A small battery box stands on the flat iron top of a robot's base. This piece keeps splashed water and dust from getting in between them. Positions are in mm, behind the robot's swing axis and to either side of the centreline.
- The box's foot reaches from an arc of radius 238 about the swing axis to 371 behind, and 98 to each side, with rounded rear corners.
- Four M6 screws hold it down, at 256 and 350 behind, 66 to each side. Their threads open into the hollow base.
- A battery lead passes through a 20 hole at 262 behind, on the centreline.
- Tightened down, the box is to stand 1.2 above the base.
- Both faces are machined. IP54, for years without attention.
- 1,200 a year.

Water could enter at the lead hole and at all four screws, since their threads open into the base. A frame round the rim would leave those five places to depend on one seam. A full sheet seals round each of them as well, and costs only a little more rubber.

The material is closed-cell EPDM sponge, which stands water and ageing. A sheet of 1.5 mm squeezed to 1.2 is compressed by 20 %, enough to take up the milling marks on both faces. At about 0.05 MPa over 26,600 mm² that takes some 1.3 kN, which four M6 screws give easily. Solid rubber wouldn't do: it keeps its volume, and 8,000 mm³ of it would have to flow out past the edges.

The outline follows the box's foot, so nothing sticks out to be caught. The screw holes are 12.5, to take a steel ring each, 12 across with a 6.4 bore and 1.2 thick, on which the box comes to rest. Plain 6.6 holes would leave no room for the rings: nothing would stop the box at 1.2, and properly tight screws would crush the sponge well below that. The rings are laid in the holes before the box goes on. The lead hole is 21, half a millimetre clear all round, so the rubber can't creep over the 20 mm opening. At 1,200 a year a laser cuts it from sheet without a punching tool.

The part in OpenSCAD (millimetres):

```openscad
// Box gasket.

$fn = 96;

eps = 0.01;

box_rear = 373;
box_side = 100;
box_sweep = 236;
box_screws = [for (x = [256, 350], y = [-66, 66]) [x, y]];
box_lead_at = [262, 0];
box_lead_hole = 20;
gasket = 1.5;
ring_hole = 12.5;  // round each screw's steel ring, 12 across and 1.2 thick, on which the box rests

module oblong(a0, a1, b0, b1, radius = 0) {
    offset(r = radius)
        offset(delta = -radius)
            translate([a0, b0])
                square([a1 - a0, b1 - b0]);
}

// Its front is an arc about the swing axis, which is the origin.
module box_outline(inset = 0) {
    difference() {
        oblong(200, box_rear - inset, inset - box_side, box_side - inset, 6);
        circle(r = box_sweep + inset, $fn = 720);
    }
}

difference() {
    linear_extrude(gasket)
        box_outline(2);

    for (at = box_screws)
        translate([at[0], at[1], -eps])
            cylinder(d = ring_hole, h = gasket + 2 * eps);

    translate([box_lead_at[0], box_lead_at[1], -eps])
        cylinder(d = box_lead_hole + 1, h = gasket + 2 * eps);
}
```
